A spring on a small plastic output shaft needs a seat at its far end that cannot slide off. From the seat's outer end, the datum, the 4.6 mm shaft flares to 4.8 mm over 0.7 mm, drops back to 4.6 for 1.3 mm, and meets a 4.8 mm shoulder at 2.0 mm. The spring is 6.8 mm outside and 5.4 inside, and pushes toward the datum with 8 N, or 9 when the clutch slips. The seat turns with the shaft in a well 8.8 mm across, whose greased floor lies 0.2 mm beyond the datum and may take end thrust. It is fitted once, from the shaft's end; 40,000 a year.

A plain ring that snaps over the flare needs no clip or screw. It is acetal, which stretches once without cracking and runs well on the greased floor.

The bore is 4.56 mm, a light press on the 4.6 mm neck. Over the first 0.7 mm it opens to 5.0 mm to clear the flare. The tight part is therefore 1.3 mm long and sits between flare and shoulder. Passing the flare stretches it by 0.24 / 4.56, about 5%.

The spring pushes the ring against the back of the flare. That step is 0.1 mm high all round, about 1.5 mm², so 9 N presses with 6 MPa.

The outside is 8 mm: wider than the spring, with 0.4 mm left to the well on each side. The ring has no undercut, so a simple two-plate injection mould makes it.

CAD program (CadQuery, mm):

```python
"""Clutch collar. Pressed over the shaft's barb, which then carries the spring's force."""

import cadquery as cq

PRESS = 0.08  # interference of moulded press fits
SHAFT_D = 4.6
SHAFT_BODY_D = 4.8
RUNNING = 0.2
THRUST_D = 8
THRUST_H = 2
THRUST_BARB_H = 0.7

result = (
    cq.Workplane("XY")
    .circle(THRUST_D / 2)
    .circle((SHAFT_D - PRESS / 2) / 2)
    .extrude(THRUST_H)
    .cut(cq.Workplane("XY").circle((SHAFT_BODY_D + RUNNING) / 2).extrude(THRUST_BARB_H))
)
```
